- Stands under each motor pod of a 0.12 kg quadcopter, carries it on the ground and closes the pod from below.
- Datum: underside of the pod's floor, on the motor's axis. The ground is 8.5 mm below.
- Pod: bore 14.8 mm; its rim, 16.8 mm outside, ends 4.9 mm below the datum.
- Three M1.4 × 4 screws on a 6.6 mm circle come up from below, pass the pod's 1 mm floor and need 2 mm of thread in the motor.
- Three 0.9 mm motor leads, side by side, come down through a window in the pod's floor (7.4 mm wide, from 3.6 mm off the axis to the bore), run outward midway between two screws and may dip 1 mm below the datum.
- Worst load: 120 N upward, when the aircraft drops 1 m onto one foot.
- The assembler shouldn't have to look for the right way round.
- 400,000 a year.

The motor's own screws can hold the foot too, so it needs no fastener of its own. Its top plate is 1 mm thick: a 4 mm screw less two 1 mm layers leaves the 2 mm of thread that the motor needs.

Below the plate a tube 13.2 mm across, with a 1 mm wall, runs straight to the ground. Three slots in its lower rim leave about 30 mm², so 120 N gives 4 MPa, which is little for ABS. A flange 16.7 mm across closes the pod's mouth and stops 0.05 mm short of its rim, so that the screws clamp the plate and not the flange.

The leads need one notch, 3.2 mm wide. I cut three, 120° apart like the screws, and the foot then fits in any of its three positions. It is injection moulded, opens straight along its axis and is gated at the flange's edge.

The part in CadQuery (millimetres):

```python
"""Foot. It stands on the ground at z = 0; the brief's datum is at z = 8.5."""

import math
import cadquery as cq

WALL = 1.0
CLEAR = 1.6
STRUT_ANGLES = (120, -120)  # of the second and third notches, from the first
POD_R = 8.5
POD_BOTTOM = 3.6
MOTOR_SEAT = 9.5
PLUG_WAY = (3.6, 7.4)  # in the pod's floor, from this radius and so wide: the motor's plug, 6.8 x 2, drops through
FOOT_R = 6.6
MOTOR_PCD = 6.6
MOTOR_HOLES = (60, 180, 300)


def polar(centre, radius, angle):
    return centre[0] + radius * math.cos(math.radians(angle)), centre[1] + radius * math.sin(math.radians(angle))


def foot_notches():
    """Room for the motor's leads, whichever way round the foot is screwed on."""
    x0 = PLUG_WAY[0] + 0.8
    notch = (
        cq.Workplane("XY", origin=(x0, 0, MOTOR_SEAT - 2.5 * WALL))
        .box(POD_R - x0, 3.2, 2.5 * WALL, centered=(False, True, False))
    )
    return [notch.rotate((0, 0, 0), (0, 0, 1), a) for a in (0, *STRUT_ANGLES)]


def make_foot():
    top = MOTOR_SEAT - WALL
    foot = (
        cq.Workplane("XZ")
        .polyline([(1.7, top), (1.7, top - WALL), (FOOT_R - 1.15, top - WALL), (FOOT_R - 1.0, 0), (FOOT_R, 0), (FOOT_R + 0.1, POD_BOTTOM - 2.2), (POD_R - 0.6, POD_BOTTOM - 1.3),
                   (POD_R - 0.15, POD_BOTTOM - 0.9), (POD_R - 0.15, POD_BOTTOM - 0.05), (FOOT_R, POD_BOTTOM - 0.05), (FOOT_R - 0.1, top)])
        .close()
        .revolve(360, (0, 0, 0), (0, 1, 0))
    )
    foot = foot.cut(cq.Workplane("XY").polarArray(FOOT_R - 0.5, 0, 360, 3).box(3, 2.6, 1.8))
    for notch in foot_notches():
        foot = foot.cut(notch)
    holes = (
        cq.Workplane("XY", origin=(0, 0, top - 2))
        .pushPoints([polar((0, 0), MOTOR_PCD / 2, a) for a in MOTOR_HOLES])
        .circle(CLEAR / 2)
        .extrude(3)
    )
    return foot.cut(holes)


result = make_foot()
```
